A servomotor's stator is a welded stack of 103 mm of thin, varnished sheets, clamped between two aluminium shields. Each end needs a closing sheet, 12,000 a year. With both on, the stack must measure 105 mm, with flat, parallel ends that carry earth current into the shields.

From the shaft axis: the outline is a cross of two 192 × 131 mm bars, corners R6, roots R8. M8 bolts pass at (86.5, 55) and its quarter turns, 8 mm pins at ±(86.5, −55). There are 36 slots, the first at 15°, widening from 5.4 mm at radius 62 to 8.2 mm at radius 78. Paper liners stand out through them and must not be cut. The 118.2 mm magnet rotor enters through this sheet, into a 120 mm bore.

The joint has to conduct and be ground true, so this sheet is bare steel DC01 rather than varnished stock. It is stamped from 1.2 mm strip and ground to 1 mm on the welded stack; two of them bring 103 mm up to 105.

The outline and the bolt and pin holes match the stack, so the bolts' clamping force passes straight through.

The slots are cut 0.3 mm larger all round than those behind. The sheet's edges therefore stand back from the paper liners. They are also open to the bore, with no lips for the liner or wedge to catch on.

The bore is 123 mm, 1.5 mm a side larger than the stack's. The rotor passes it with 2.4 mm a side, but only 0.9 mm is left in the stack, behind a square step. This sheet therefore can't centre the rotor, which must be led in between centres that hold it against the magnets' sideways pull.

CAD program (CadQuery, mm):

```python
"""Stator end sheet."""

import math
import cadquery as cq

FRAME, ARM, ARM_R, ROOT_R = 192, 131, 6, 8
TIE_AT = (86.5, 55)
TIE_HOLE = 9
DOWEL_AT = (TIE_AT[0], -TIE_AT[1])
DOWEL_D = 8
PIN_HOLE = DOWEL_D + 0.02
END_SHEET = 1
BORE_D, SLOTS, SLOT_START = 120, 36, 15
SLOT_NECK = 62
SLOT_BOTTOM = 78
SLOT_W = (5.4, 8.2)
SLOT_R = 2
END_BORE_D, END_SLOT_PLAY = 123, 0.3  # the bore stands clear of the rotor, and the slots' edges stand back from the liners


def polar(r, angle):
    return r * math.cos(math.radians(angle)), r * math.sin(math.radians(angle))


def pinwheel(at, count=4):
    """The point, turned evenly about the axis."""
    return [polar(math.hypot(*at), math.degrees(math.atan2(at[1], at[0])) + k * 360 / count) for k in range(count)]


def slot_points(start=SLOT_NECK):
    """A stator slot behind its lips, along +x."""
    half = lambda r: (SLOT_W[0] + (SLOT_W[1] - SLOT_W[0]) * (r - SLOT_NECK) / (SLOT_BOTTOM - SLOT_NECK)) / 2
    end = SLOT_BOTTOM
    return [(start, -half(start)), (end, -half(end)), (end, half(end)), (start, half(start))]


def end_slot():
    """An open slot of an end sheet, along +x."""
    return (
        cq.Workplane("XY")
        .polyline(slot_points(BORE_D / 2))
        .close()
        .offset2D(END_SLOT_PLAY, "intersection")
        .extrude(END_SHEET)
        .edges("|Z and >X")
        .fillet(SLOT_R + END_SLOT_PLAY)
    )


def cross():
    arm = (
        cq.Workplane("XY")
        .box(FRAME, ARM, END_SHEET, centered=(True, True, False))
        .edges("|Z")
        .fillet(ARM_R)
    )
    reach = ARM / 2 + 1
    return (
        arm.union(arm.rotate((0, 0, 0), (0, 0, 1), 90))
        .edges("|Z")
        .edges(cq.selectors.BoxSelector((-reach, -reach, -1), (reach, reach, END_SHEET + 1)))
        .fillet(ROOT_R)
    )


slot = end_slot().val()
slots = (
    cq.Workplane("XY")
    .polarArray(0, SLOT_START, 360, SLOTS)
    .eachpoint(lambda loc: slot.moved(loc))
)

sheet = (
    cross()
    .faces(">Z")
    .workplane(origin=(0, 0, 0))
    .hole(END_BORE_D)
    .pushPoints(pinwheel(TIE_AT))
    .hole(TIE_HOLE)
    .pushPoints(pinwheel(DOWEL_AT, 2))
    .hole(PIN_HOLE)
    .cut(slots)
)

result = sheet
```
